Three planet gears of a hub motor's reducer turn on a carrier that stands still on the axle. Heights are from the carrier's lower stop, a 17.4 mm snap ring at 0.

- Axle: 14.99 mm, with two keys 5 mm wide and 8 mm long at 180° and 300°, standing up to radius 9.5 mm, centred at 4.25 mm. The carrier must slide on by hand.
- Planets: on 8 mm pins at radius 28.65 mm, at 15°, 135° and 255°. Where the carrier grips them the pins are 8.02 mm, a light press, under 11 mm heads on the plate's upper face. Their bearings are 7 mm wide, centred at -8 mm, with inner rings 12.5 mm across. The teeth reach -2 mm and 39.1 mm diameter.
- Above, a wheel bearing starts at 9 mm: inner ring 20.5 mm across, outer ring turning. A shim of about 0.5 mm goes between.
- Peak torque 29 N m, which is 337 N a pin, both ways.
- In grease. 12,000 a year.

All the shapes lie along one axis, so pressing and sintering gives plate, hub, bosses, windows and keyways at once. Only the bore and pin holes are reamed, in one set-up, which keeps the planets at their radius.

The bore is 15.02 mm, 0.03 mm over the axle, so it slides on and the keys take the torque. At peak each key bears about 1,790 N on 2.1 × 7.4 mm, or 115 MPa if they share evenly.

The plate is 5 mm thick and 74 mm across. Bosses 12 mm in diameter hang 4.5 mm down to the planet bearings. They touch only the inner rings, and lengthen each pin's grip to 9.5 mm. The 29 mm hub is 8.5 mm long, so the shim keeps it 0.5 mm off the bearing's turning parts. Three 16 mm windows lie between the pins.

The part in FreeCAD (millimetres):

```python
"""Carrier. Its origin is the middle of the plate's underside, the brief's 0. Heights named _z are from the wheel's middle plane, 23.5 below it."""

import FreeCAD as App
import Part
from FreeCAD import Vector
from math import cos, radians, sin

flats_angle = -15  # taken off the planets' angles, so that the first is at 15 degrees
lead_in = 0.5  # chamfer on the pin holes
free_bearing = (15, 35, 11, 20.5)  # 6202-2RS
planet_bearing = (8, 22, 7, 12.5)  # 608-2Z
bearing_face_z = 43.5
key_w = 5
keyway_depth = 2.3
key_angles = (180, 300)  # two keys, in gaps between the planets, which pass them on their way in
keyway_play = 0.04
keyway_corner = 0.5
shim_t = 0.5
planet_count = 3
planet_r = 28.65
planet_z = 15.5
carrier_d, carrier_z, carrier_t, carrier_hub_d = 74, 23.5, 5, 29
carrier_bore, carrier_chamfer = 15.02, 0.3  # it slides onto the axle, and the keys take the torque
carrier_boss_d, carrier_window_d, carrier_window_r = 12, 16, 24.5
pin_hole_d = 8
planet_angles = [k * 360 / planet_count - flats_angle for k in range(planet_count)]
carrier_hub_l = bearing_face_z - free_bearing[2] - shim_t - carrier_z
carrier_boss_l = carrier_z - planet_z - planet_bearing[2] / 2


def polar(r, angle, z=0):
    return Vector(r * cos(radians(angle)), r * sin(radians(angle)), z)


def carrier_keyways():
    """Both keyways, from the axis out, with round corners."""
    width = key_w + keyway_play
    keyway = Part.makeBox(free_bearing[0] / 2 + keyway_depth, width, carrier_hub_l, Vector(0, -width / 2, 0))
    keyway = keyway.makeFillet(keyway_corner, [e for e in keyway.Edges if e.BoundBox.ZLength > carrier_hub_l / 2])
    return [keyway.rotated(Vector(0, 0, 0), Vector(0, 0, 1), angle) for angle in key_angles]


plate = Part.makeCylinder(carrier_d / 2, carrier_t)
hub = Part.makeCylinder(carrier_hub_d / 2, carrier_hub_l)
bosses = [
    Part.makeCylinder(carrier_boss_d / 2, carrier_boss_l, polar(planet_r, angle, -carrier_boss_l))
    for angle in planet_angles
]
carrier = plate.multiFuse([hub] + bosses).removeSplitter()

holes = []
for angle in planet_angles:
    holes.append(Part.makeCylinder(carrier_window_d / 2, carrier_t, polar(carrier_window_r, angle + 180 / planet_count)))
    holes.append(Part.makeCylinder(pin_hole_d / 2, carrier_boss_l + carrier_t, polar(planet_r, angle, -carrier_boss_l)))
    holes.append(Part.makeCone(pin_hole_d / 2, pin_hole_d / 2 + lead_in, lead_in, polar(planet_r, angle, carrier_t - lead_in)))
carrier = carrier.cut(holes)

bore = [
    Part.makeCylinder(carrier_bore / 2, carrier_hub_l),
    Part.makeCone(carrier_bore / 2 + carrier_chamfer, carrier_bore / 2, carrier_chamfer),
]
# the seams of the bore go where a keyway takes them away
bore = [s.rotated(Vector(0, 0, 0), Vector(0, 0, 1), key_angles[0]) for s in bore]
carrier = carrier.cut(bore).cut(carrier_keyways()).removeSplitter()

result = carrier
Part.show(result)
```
